Design a closure for the screw recesses in a white robot arm that is hosed down with water. Each recess is a curved slot 17 mm wide with round ends. Its centre line is the arc through (28, 24), (33, 0) and (28, −24) mm, measured from the hub's axis. Three Ø16 screw heads stand at the bottom, with their tops 22 mm below the hub's outer face. The closure must go in by hand, hold without screws while the arm swings, come out again for service, and not stand above the face. 600 are needed a year.

A rubber plug can hold by its own squeeze. I choose white EPDM, which stands water and weather well; it swells in mineral oil, so it suits washing but not an oily machine.

The plug is 16 mm high up to its roof and stands on the screw heads, which stop it at the right depth. The roof then lies about 6 mm below the hub's face. The sides taper by 2°. At the bottom it is 16.7 mm wide and drops into the 17 mm slot; at the roof it is 17.8 mm wide and is squeezed by 0.8 mm.

A solid block would be stiff to push in, so it is hollow from below, with walls of about 2 mm and a 3 mm roof. The taper and the hollow both release in one direction. All of the plug up to its roof can therefore lie in one half of a compression mould, against a flat plate.

With a smooth roof, 6 mm down in the slot, the plug couldn't be pulled out for service. The middle of the roof therefore has a lug 5 mm high, 4 mm thick and 20 mm long, which pliers can grip and which stays 1 mm below the face. Beside it there is about 6 mm of room for each jaw. The mould's plate has a pocket for the lug, which tapers by 1° to release.

The plug also shuts in air. It seals after about 5 mm of its 22 mm way, and the rest of the way squeezes the air to less than half its volume. At over 1 bar on some 1,070 mm², that pushes the plug back out with more than 100 N. So I have a 1 mm nylon cord laid down the side of the slot while the plug is pushed in; it lets the air out, and is drawn out while a thumb holds the plug down. When the plug is pulled for service, the air under it thins to about half its pressure. That adds some 60 N to the pull, which pliers can manage.

CAD program (CadQuery, mm):

```python
"""Hub plug. A soft, tapered plug that closes one screw recess of the elbow hub, and stands on the screw heads.
It is pushed in beside a 1 mm cord, which lets the air out and is then drawn out."""

import math
import cadquery as cq

WASHER_PLATE = 3

HUB_SCREWS = [(s * u, v) for s in (1, -1) for u, v in ((28, 24), (33, 0), (28, -24))]
REDUCER_3_THREAD = 10
HUB_SLOT, HUB_SCREW_Y, HUB_PLUG_Y, HUB_PLUG_GRIP = 17, -111, -140, 0.8
HUB_HEADS_Y = HUB_SCREW_Y - WASHER_PLATE - REDUCER_3_THREAD
HUB_PLUG_HEIGHT = HUB_HEADS_Y - HUB_PLUG_Y
HUB_PLUG_LUG = (4, 20, 5)  # thickness, length, height; for pliers, and 1 below the hub's face


def slot_arc(width, height, taper):
    """A tapered, round-ended slot along the arc through the first three hub screws."""
    (end_x, end_y), (mid_x, _) = HUB_SCREWS[:2]
    rise = mid_x - end_x
    radius = (rise**2 + end_y**2) / (2 * rise)
    angle = math.degrees(math.asin(end_y / radius))
    low = width / 2
    high = low - height * math.tan(math.radians(taper))
    band = (
        cq.Workplane("XZ")
        .polyline([(radius - low, 0), (radius + low, 0), (radius + high, height), (radius - high, height)])
        .close()
        .revolve(2 * angle, (0, 0), (0, 1))
        .rotate((0, 0, 0), (0, 0, 1), -angle)
    )
    end = (
        cq.Workplane("XZ", origin=(radius, 0, 0))
        .polyline([(0, 0), (low, 0), (high, height), (0, height)])
        .close()
        .revolve(180, (0, 0), (0, 1))
        .rotate((0, 0, 0), (0, 0, 1), angle)
    )
    return band.union(end).union(end.mirror("XZ")).translate((mid_x - radius, 0, 0))


plug = slot_arc(
    HUB_SLOT + HUB_PLUG_GRIP - 2 * HUB_PLUG_HEIGHT * math.tan(math.radians(2)), HUB_PLUG_HEIGHT, taper=-2
)
pocket = slot_arc(HUB_SLOT - 4, HUB_PLUG_HEIGHT - 3, taper=1)
lug = (
    cq.Workplane("XY", origin=(0, 0, HUB_PLUG_HEIGHT))
    .center(*HUB_SCREWS[1])
    .rect(*HUB_PLUG_LUG[:2])
    .extrude(HUB_PLUG_LUG[2], taper=1)
)

result = plug.cut(pocket).union(lug)
```
